- Seals the screw cap on the filler neck of a drone's 30 litre spray tank.
- The cap has a flat-bottomed recess of 94.8 mm diameter, 1.3 mm deep, above its thread. The seal should stay in it when the cap is off.
- The neck's end is a flat rim, 98 mm outside and 76 mm inside. Its thread has a 3 mm pitch.
- The seal ends the cap's travel: nothing else stops it until the seal is squeezed by 1.7 mm, when the rim meets the recess's edge. It is tightened by a gloved hand, with about 3 N m.
- Only splashing liquid and a few hundredths of a bar. Pesticides and fertiliser.
- Opened at every refill.
- 400 a year.

A gloved hand has to close this seal, and the pressure is slight, so softness matters more than strength. Closed-cell EPDM foam gives way easily, doesn't soak up water and stands up to fertiliser. Oils and solvents, which some pesticides contain, swell it, so the ring is looked at when the tank is refilled and changed once it is swollen or stays flat.

The ring is 3 mm thick and is squeezed by about 1 mm, a third of a turn of the cap. That takes up unevenness in a moulded rim. The rim is too wide to enter the recess, but the ring stands 1.7 mm out of it, so 0.7 mm is left when it is squeezed.

Its bore is 88 mm, which leaves a narrow band. In the recess it covers about 980 mm²; a ring as wide as the whole rim would cover 2,520 mm² and need over two and a half times the force.

The outside is 95.8 mm, 1 mm over the recess, so the seal holds itself in the cap without glue and can be changed by hand. It is cut from sheet with a steel-rule die, a cheap tool that suits a flat ring.

The part in OpenSCAD (millimetres):

```openscad
// Cap seal.

$fn = 192;

CAP_MINOR = 94.8;
CAP_SEAL_T = 3;
CAP_SEAL_BORE = 88;

eps = 0.01;

outer = CAP_MINOR + 1;
inner = CAP_SEAL_BORE;
height = CAP_SEAL_T;

module ring(outer, inner, z0, z1) {
    translate([0, 0, z0])
        difference() {
            cylinder(h = z1 - z0, d = outer);
            translate([0, 0, -eps])
                cylinder(h = z1 - z0 + 2 * eps, d = inner);
        }
}

ring(outer, inner, 0, height);
```
